Two cross members tie the rear posts of an oven's frame, one at the bottom, on two sills, and one at the top. They also hold two upright pipe headers. I want the same part in both places.

Measure x to the right from the oven's middle. The posts' inner faces are at x = -530.4 and 530.4. The headers stand at x = -150 and -460, with their axes 78.5 mm in front of the rail's middle. Each has a 3 mm foot plate on the lower rail's top face, held by two M5 screws 15 mm either side of the header's x. At the top, loose angles meet the upper rail's underside with the same screw spacing.

Headers, valves and fittings together weigh less than 20 kg, all on the lower rail. Floor pan and covers leave 43 mm of depth and 44 mm of height. It is dry there. 300 a year.

The rail is a length of S235 box tube, 38.1 mm square with a 2 mm wall, sawn to 1,060.8 mm so that it fits between the posts and is welded to them.

Even with all 20 kg in the middle, the moment is 196 x 1,061 / 4 = 52 N m. A section through a screw hole has about 2,700 mm³, which gives roughly 19 MPa. The headers' 78.5 mm offset also twists the tube: 15.4 N m / (2 x 36.1² x 2) = 3 MPa.

Four holes, at x = -475, -445, -165 and -135, take M5 rivet nuts, because 2 mm of wall has too few turns of thread. They are countersunk, so the foot plates lie flat. All four are in one face. Turned over about its length, the rail keeps the same x positions and serves at the top. The holes are drilled from a template after the frame is welded.

CAD program (build123d, mm):

```python
"""Rear rail."""

from build123d import *

SKIN = 1.52
TUBE = 38.1
TUBE_WALL = 2
TUBE_R = 4
HALF = 570
FRAME_X = HALF - SKIN
RAIL_X = FRAME_X - TUBE
RIVET_NUT_D = 7
RIVET_NUT_HEAD = 8
VACUUM_X = -150
GAS_X = -460
END_SCREW_X = (-15, 15)
HEADER_SCREW_X = [x + u for x in (VACUUM_X, GAS_X) for u in END_SCREW_X]
X, Y, Z = Vector(1, 0, 0), Vector(0, 1, 0), Vector(0, 0, 1)
CUT = Mode.SUBTRACT
ORIGIN = [(0, 0)]


def grid(us, vs):
    return [(u, v) for u in us for v in vs]


def both(size):
    return (-size, size)


def rounded(w, h, r=0, places=ORIGIN):
    with BuildSketch() as shape:
        with Locations(*places):
            RectangleRounded(w, h, r) if r > 0 else Rectangle(w, h)
    return shape.sketch


def across(axis, level):
    """The sketch plane across an axis: (y, z) across x, (x, z) across y, (x, y) across z."""
    return {"x": Plane.YZ.offset(level), "y": Plane.XZ.offset(-level), "z": Plane.XY.offset(level)}[axis]


def prism(sketch, axis, span, mode=Mode.ADD):
    extrude(across(axis, min(span)) * sketch, max(span) - min(span), dir={"x": X, "y": Y, "z": Z}[axis], mode=mode)


def aim(at, way, x_dir=None):
    """A place whose own z points along way."""
    return Location(Plane(origin=at, z_dir=way, x_dir=x_dir or (Y if abs(way.X) > 0.5 else X)))


def rivet_holes(way, points, width=TUBE):
    """Countersunk holes for flush rivet nuts, in the wall that looks along way; the points lie in the tube's middle plane."""
    with Locations(*[aim(Vector(p) + way * width / 2, way) for p in points]):
        CounterSinkHole(RIVET_NUT_D / 2, RIVET_NUT_HEAD / 2, TUBE_WALL, 90)


def box_tube(w, h, wall, axis, span, r=TUBE_R):
    prism(rounded(w, h, r), axis, span)
    prism(rounded(w - 2 * wall, h - 2 * wall, r - wall), axis, span, CUT)


with BuildPart() as part:
    box_tube(TUBE, TUBE, TUBE_WALL, "x", both(RAIL_X))
    rivet_holes(Z, grid(HEADER_SCREW_X, [0]))

result = part.part
```
